Air for cooling a 1.5 kW pump motor is drawn in through a rear grille and must be thrown outward, so that the surrounding cowl turns it forward over the motor's fins. The fan sits on a 15 mm shaft end with a flat 6.5 mm from the centre, between the motor's rear shield, 2 mm in front of the 20 mm shaft shoulder where the hub begins, and a circlip groove 14 mm behind that position; the flat starts 3 mm behind the shoulder, the grille is 50 mm behind it and the cowl is about 150 mm across inside. It turns at 2,830 rpm for hours in a 40 °C room, and 10,000 are needed a year.

Nine straight radial blades throw the air outward and draw cleanly from a simple two-part mould. Polypropylene is light and tough enough for a rim speed of π × 0.13 × 2,830/60 = 19 m/s.

The fan is 130 mm across, which leaves about 10 mm all round for air to turn forward inside the cowl. The blades are 28 mm high at the outside and slope down toward the hub, opening the middle to air from the grille. They are 2.2 mm thick at the base and thin slightly for draft. A 2.5 mm disc on the motor side ties them together and keeps the air from short-circuiting.

The hub is 14 mm long, so the circlip sits right behind it. Its D-shaped bore is 0.08 mm smaller than the shaft for a press fit, the flat carries the torque, and a wider first 5 mm guides it on and clears the 3 mm of round shaft in front of the flat.

CAD program (CadQuery, mm):

```python
"""Fan."""

import cadquery as cq
import math

TAIL_D = 15
TAIL_FLAT = 6.5
FAN_R, FAN_HUB_L, BLADES = 65, 14, 9


def turned(*corners):
    points = [c[:2] for c in corners]
    sketch = cq.Sketch().polygon(points + points[:1])
    for c in corners:
        if len(c) == 3:
            corner = cq.selectors.NearestToPointSelector((c[0], c[1], 0))
            sketch = sketch.vertices(corner).fillet(c[2]).reset()
    return cq.Workplane("XZ").placeSketch(sketch).revolve(360, (0, 0, 0), (0, 1, 0))


blades = (
    cq.Workplane("XY")
    .polarArray(FAN_R / 2 + 5, 0, 360, BLADES)
    .rect(FAN_R - 8, 2.2)
    .extrude(30, taper=0.7)
    .intersect(turned((0, 0), (FAN_R, 0), (FAN_R - 3, 28, 5), (36, 28, 5), (14, 12), (0, 12)))
)
hub = turned((0, 0), (FAN_R - 6, 0), (FAN_R - 6.1, 2.5), (10.7, 2.5, 1), (10.3, FAN_HUB_L), (0, FAN_HUB_L))

bore_r = TAIL_D / 2 - 0.04
flat_y = math.sqrt(bore_r**2 - TAIL_FLAT**2)
bore = (
    cq.Workplane("XY")
    .moveTo(TAIL_FLAT, -flat_y)
    .threePointArc((-bore_r, 0), (TAIL_FLAT, flat_y))
    .close()
    .extrude(FAN_HUB_L)
)
lead_in = turned((0, 0), (TAIL_D / 2 + 0.4, 0), (TAIL_D / 2 + 0.2, 5), (0, 5))

result = blades.union(hub).cut(bore).cut(lead_in)
```
